Position sensors lie in a groove along an aluminium cylinder, and each must clamp at any point along it. This part is the anchor for the clamping screw. Heights are from the groove's floor.
- Groove: chamber 3.8 mm high, reaching at least 3 mm either side of the mouth's middle. Mouth 3.4 mm wide through lips 1.2 mm thick, edges rounded 0.4. Outer face at 5.
- Sensor: a tongue 3.1 mm wide and 1.4 thick lies on the floor, in a notch 5.3 mm long that is open at the sensor's end. The screw presses on it.
- Screw: M2 x 3 set screw, about 0.1 N m, so roughly 250 N.
- It slides in from the groove's end, must not turn in it, and must not disturb the sensor's magnetic field.
- Nothing may stand out of the groove.
- Yearly need: 4,000.

A constant T section does this, so it is sawn in 5 mm lengths from an extruded profile, then tapped and anodised. Aluminium leaves the magnetic field alone.

The body is 5.2 mm wide and bears up behind the lips. Their rounded edges leave 0.5 mm of contact each side, so 250 N on 5 mm² is 50 MPa, which both parts stand.

A boss 3.1 mm wide rises into the mouth and stops the nut from turning. It ends at 4.8, below the outer face, and makes the thread 3 mm long where the body alone would give 2. Under the bridge, two legs 0.9 mm thick straddle the tongue and keep the nut in place when the screw is loose. The gap between them is 3.4 mm wide and reaches up to 1.8, so the tongue slides under freely. At 5 mm long the nut fits the sensor's notch.

CAD program (CadQuery, mm):

```python
"""Switch nut. Bears behind the groove's lips; its set screw presses the switch's tongue on the floor."""

import cadquery as cq

LEAD_IN = 0.4
M2 = (2, 0.4)
BARREL_WIDTH = 46
SWITCH_MOUTH, SWITCH_LIP = 3.4, 1.2
SWITCH_FLOOR_Y = 18
SWITCH_HEIGHT = 3.1
SWITCH_DEPTH = 4.8
SWITCH_NUT_LENGTH, SWITCH_NUT_WIDTH, SWITCH_NUT_THICKNESS = 5, 5.2, 2
SWITCH_ROOM = BARREL_WIDTH / 2 - SWITCH_LIP - SWITCH_FLOOR_Y


def both_sides(points):
    """The right half of an outline, and its mirror image."""
    return points + [(-y, z) for y, z in reversed(points)]


def switch_nut_section():
    """Its boss rides in the groove's mouth, and its legs, either side of the switch's tongue, keep it there."""
    side, boss, mouth = SWITCH_NUT_WIDTH / 2, SWITCH_HEIGHT / 2, SWITCH_MOUTH / 2
    points = both_sides([
        (mouth, SWITCH_ROOM - SWITCH_NUT_THICKNESS),
        (mouth, LEAD_IN),
        (side, LEAD_IN),
        (side, SWITCH_ROOM),
        (boss, SWITCH_ROOM),
        (boss, SWITCH_DEPTH),
    ])
    return cq.Workplane("YZ").polyline(points).close()


nut = (
    switch_nut_section()
    .extrude(SWITCH_NUT_LENGTH / 2, both=True)
    .faces(">Z")
    .workplane(origin=(0, 0, SWITCH_DEPTH))
    .hole(M2[0])
)

result = nut
```
